Two of these go into each feeder escapement, so 2,000 a year. The rod carries a blade at its tip and an air piston at its tail. All sizes are in mm from the tip.

- Blade: flats 7.87 across, 19.05 long; 6-32 threads through them at 4.75 and 14.28.
- Guide: a coated aluminium channel, 9.32 square, wanting 0.05 play. It starts at 34.9 with the rod out and ends at 61.7 with it in.
- Behind it: a 6.9 hole and a seal for a 6.35 shaft.
- Piston: seats at 86.5 with a 4.15 pilot, 1.5 long, and an M4 stud reaching 6.8 deep, tightened to 2 N m.
- Lock: with the rod out, a hard block centred at 46.4 enters one flank by 0.8. Its nose is 4 wide with 45° sides. It needs 0.25 lash ahead and freedom for 1.3 of overrun.

The tip takes 50 N sideways; each outward stop pulls up to 710 N on the stud.

Bending is only 13 MPa where the rod leaves its guide, so wear decides. I use 42CrMo4 from 3/8 in square bar, turned and milled, then induction hardened, ground and nickel plated.

The square is 9.25 before plating and 60 long, close to all that the channel allows, because guide length cuts friction under side load. Behind it comes the 6.35 stem. An undercut at its root gives the grinding wheel somewhere to run out, and a 30° lead at its end protects the seal.

The lock's notch runs from 43.35 to 50.6 along the flank and is 1.4 deep, which leaves room beyond the block's 0.8. Its ramps are at 45° to match the block. The extra length at the rear covers the overrun. Edges are rounded to 0.4 so that they don't scrape the guide.

The stem's end has a 4.2 pilot seat ahead of a blind M4 thread, which keeps the piston true.

The model, in build123d:

```python
"""Rod. Origin: the middle of the tip. The notch faces -x; the left rod is turned over."""

import math
from build123d import *

BODY_L = 76.2
MOUTH = 0.15  # break on the mouths of plain holes
LEAD = 0.3  # lead-in of seats, pilots and threads
DRILL_POINT = 118
SIDES = (1, -1)  # the blade's two flats, toward +x and -x
SQUARE = 9.25
SQUARE_L = 60  # as long as the channel lets it be
ROD_EDGE = 0.2
STROKE = 12.1  # from pad to pad; the pads add 0.04 at 2 bar and 0.2 at 10
REACH = 34.9  # tip of an extended rod, ahead of the body
FLATS = 7.87
FLATS_L = 19.05
BLADE_HOLE_Y = 4.75
BLADE_HOLE_PITCH = 9.53
BLADE_HOLES = [BLADE_HOLE_Y, BLADE_HOLE_Y + BLADE_HOLE_PITCH]
STEM_D = 6.35
RELIEF_L, RELIEF_DEPTH, RELIEF_R, RELIEF_ANGLE = 2, 0.2, 0.4, 15  # DIN 509 E undercut at the stem's root
SEAL_LEAD_L, SEAL_LEAD_ANGLE = 0.7, 30  # where a seal passes the end of a stem or bore
SEAL_LEAD = SEAL_LEAD_L * math.tan(math.radians(SEAL_LEAD_ANGLE))
M4 = (4, 0.7, 3.3)
UNC_6_32 = (3.5, 0.794, 2.7)
PISTON_L = 4.4
HUB_L = 2.2
STUD_TAP_DEPTH, STUD_DRILL_DEPTH = 7.9, 9
PILOT_SEAT_D, PILOT_SEAT_DEPTH = 4.2, 1.9
PAD_T = 3.5
PAD_PROUD = PAD_T - HUB_L
LOCK_Y = 11.5
LOCK_TRAVEL = 0.9
LOCK_PLAY = 0.05  # between the shuttle and each rod
LOCK_LASH = 0.25  # with play and pad, a held rod slips back 0.27 to 0.42; the sizes that place the notch may stray 0.22 in all
RAMP_ANGLE = 45
RAMP_RUN = 1 / math.tan(math.radians(RAMP_ANGLE))  # along the rod, for each mm of depth
RAMP_EDGE_R = 0.4
LOCK_BITE = LOCK_TRAVEL - 2 * LOCK_PLAY
SHUTTLE_NOSE = 4
NOTCH_DEPTH, NOTCH_R = 1.4, 1.6
NOTCH_FRONT = REACH + LOCK_Y - SHUTTLE_NOSE / 2 - LOCK_BITE * RAMP_RUN - LOCK_LASH  # its edges, from the tip
NOTCH_REAR = REACH + LOCK_Y + SHUTTLE_NOSE / 2 + LOCK_TRAVEL * RAMP_RUN + PAD_PROUD  # the dwell frees the lock however far the pad gives
SPIGOT_L = 2.4
PISTON_IN_Y = BODY_L - SPIGOT_L - PAD_T - PISTON_L  # front face of a retracted piston
ROD_L = REACH - STROKE + PISTON_IN_Y - HUB_L
ALONG_Y = (Align.CENTER, Align.MIN, Align.CENTER)
TO_REAR = (-90, 0, 0)  # turns +z to +y


def point_length(d):
    """Height of a twist drill's cone."""
    return d / 2 / math.tan(math.radians(DRILL_POINT / 2))


def turned(outline):
    """A solid of revolution about z, from (radius, z) corners."""
    with BuildPart(mode=Mode.PRIVATE) as solid:
        with BuildSketch(Plane.XZ):
            with BuildLine():
                Polyline(outline, close=True)
            make_face()
        revolve(axis=Axis.Z)
    return solid.part


def through_hole(d, length, top=MOUTH, bottom=MOUTH):
    """A hole down from z = 0, chamfered at both mouths."""
    r = d / 2
    return turned([(0, 0), (r + top, 0), (r, -top), (r, bottom - length), (r + bottom, -length), (0, -length)])


r, root = STEM_D / 2, STEM_D / 2 - RELIEF_DEPTH
run_out = RELIEF_DEPTH / math.tan(math.radians(RELIEF_ANGLE))
ramp, seat, thread, core = NOTCH_DEPTH * RAMP_RUN, PILOT_SEAT_D / 2, M4[0] / 2, M4[2] / 2
blade_hole = through_hole(UNC_6_32[0], FLATS)
stud_hole = turned([(0, 0), (seat + MOUTH, 0), (seat, -LEAD), (seat, -PILOT_SEAT_DEPTH), (thread, -PILOT_SEAT_DEPTH),
                    (thread, -STUD_TAP_DEPTH), (core, -STUD_TAP_DEPTH), (core, -STUD_DRILL_DEPTH),
                    (0, -STUD_DRILL_DEPTH - point_length(M4[2]))])
with BuildPart() as rod:
    Box(SQUARE, SQUARE_L, SQUARE, align=ALONG_Y)
    chamfer(rod.edges().filter_by(Axis.Z).group_by(Axis.Y)[-1], LEAD)  # lead into the channel
    with BuildSketch(Plane.XZ) as section:
        Rectangle(SQUARE, SQUARE)
        chamfer(section.vertices(), ROD_EDGE)
    extrude(amount=-SQUARE_L, mode=Mode.INTERSECT)
    # Stem
    with BuildSketch():
        with BuildLine():
            Polyline((root, SQUARE_L + RELIEF_R), (root, SQUARE_L + RELIEF_L - run_out), (r, SQUARE_L + RELIEF_L), (r, ROD_L - SEAL_LEAD_L),
                     (r - SEAL_LEAD, ROD_L), (0, ROD_L), (0, SQUARE_L), (root + RELIEF_R, SQUARE_L))
            CenterArc((root + RELIEF_R, SQUARE_L + RELIEF_R), RELIEF_R, 180, 90)
        make_face()
    revolve(axis=Axis.Y)
    with Locations(Location((0, ROD_L, 0), TO_REAR)):
        add(stud_hole, mode=Mode.SUBTRACT)
    # Flats and 6-32 UNC threads for the user's blade
    with Locations([(s * (FLATS + SQUARE) / 2, 0, 0) for s in SIDES]):
        Box(SQUARE, FLATS_L, SQUARE, align=ALONG_Y, mode=Mode.SUBTRACT)
    with Locations([Location((FLATS / 2, y, 0), (0, 90, 0)) for y in BLADE_HOLES]):
        add(blade_hole, mode=Mode.SUBTRACT)
    # Ramped notch for the lock shuttle, with rounded edges and roots
    with BuildSketch(Plane(origin=(-SQUARE / 2, 0, 0))) as notch:
        Polygon((0, NOTCH_FRONT - ramp), (0, NOTCH_FRONT), (NOTCH_DEPTH, NOTCH_FRONT + ramp), (NOTCH_DEPTH, NOTCH_REAR - ramp),
                (0, NOTCH_REAR), (0, NOTCH_REAR + ramp), (-1, NOTCH_REAR + ramp), (-1, NOTCH_FRONT - ramp), align=None)
        fillet(notch.vertices().group_by(Axis.X)[1].sort_by(Axis.Y)[1:3], RAMP_EDGE_R)
        fillet(notch.vertices().group_by(Axis.X)[-1], NOTCH_R)
    extrude(amount=SQUARE, both=True, mode=Mode.SUBTRACT)

result = rod.part
```
